Handle of the screws that hold trays and racks on a shaker's table. Users change attachments with gloved fingers and no tools.

- It turns an M5 steel stud, 20 mm long, whose knurled head is 6 mm across and 5 mm long. 11 mm of thread must stand out beyond the handle's seat.
- The seat presses on the table's skirt or on an attachment's tab, round a hole for M5.
- Tightening torque: 600 N mm.
- The attachment pulls sideways with up to 103 N, shared by four screws, and turns direction 500 times a minute.
- The screw's axis is level, 11.5 mm below the table's top and 17.5 mm above the housing's roof. The handle must turn freely between the two heights.
- Detergent and 70% alcohol reach it.
- Four per machine: 8,000 a year.

At 8,000 a year a small mould pays, and it can join handle and stud in one step. The wing is glass-filled nylon, moulded round the stud's knurled head with 2 mm of plastic beside it. The head ends 9 mm above the seat, which leaves the 11 mm of thread.

Fingers need a flat grip, so above the head two scoops leave a blade about 4 mm thick and 15 mm wide. At 600 N mm each edge takes 600 / 15 = 40 N. The blade sweeps a radius of 7.5 mm, which stays 4 mm below the table's top and 10 mm above the roof.

The seat is a plain collar, 10 mm across. The torque gives roughly 600 / (0.2 x 5) = 600 N of clamping, against a sideways share of 103 / 4 = 26 N.

The mould parts along the stud's axis, and both scoops face its opening direction, so it needs no slides.

The part in build123d (millimetres):

```python
"""Wing. Its axis is Z, the collar's face at z = 0."""

from build123d import *

WING_L = 21
WING_W = 15
WING_HUB = 10
STUD_IN = 9
DOWN = (Align.CENTER, Align.CENTER, Align.MAX)
WING_STUD = Pos(0, 0, STUD_IN)


def make_wing_stud():
    with BuildPart() as stud:
        with BuildSketch():
            Circle(3)
            with PolarLocations(3, 16):  # straight knurl
                Rectangle(0.5, 0.5, rotation=45, mode=Mode.SUBTRACT)
        extrude(amount=-5)
        Cylinder(2.5, 20, align=DOWN)
    return stud.part


with BuildPart() as wing:
    with BuildSketch(Plane.XZ) as outline:
        Polygon((0, 0), (WING_HUB / 2, 0), (WING_HUB / 2, 8), (WING_W / 2, 14), (WING_W / 2, WING_L), (0, WING_L), align=None)
        fillet(outline.vertices().filter_by(lambda v: v.X > 1 and v.Y > 1), 2)
    revolve(axis=Axis.Z)
    with BuildSketch(Plane.YZ) as scoops:
        Polygon((WING_W, STUD_IN), (WING_HUB / 2 + 0.3, STUD_IN), (2.1, 13), (1.9, WING_L + 1), (WING_W, WING_L + 1), align=None)
        fillet(scoops.vertices().sort_by_distance((2.1, 13, 0))[0], 5)
        mirror(about=Plane.YZ)
    extrude(amount=WING_W, both=True, mode=Mode.SUBTRACT)
    add(WING_STUD * make_wing_stud(), mode=Mode.SUBTRACT)

result = wing.part
```
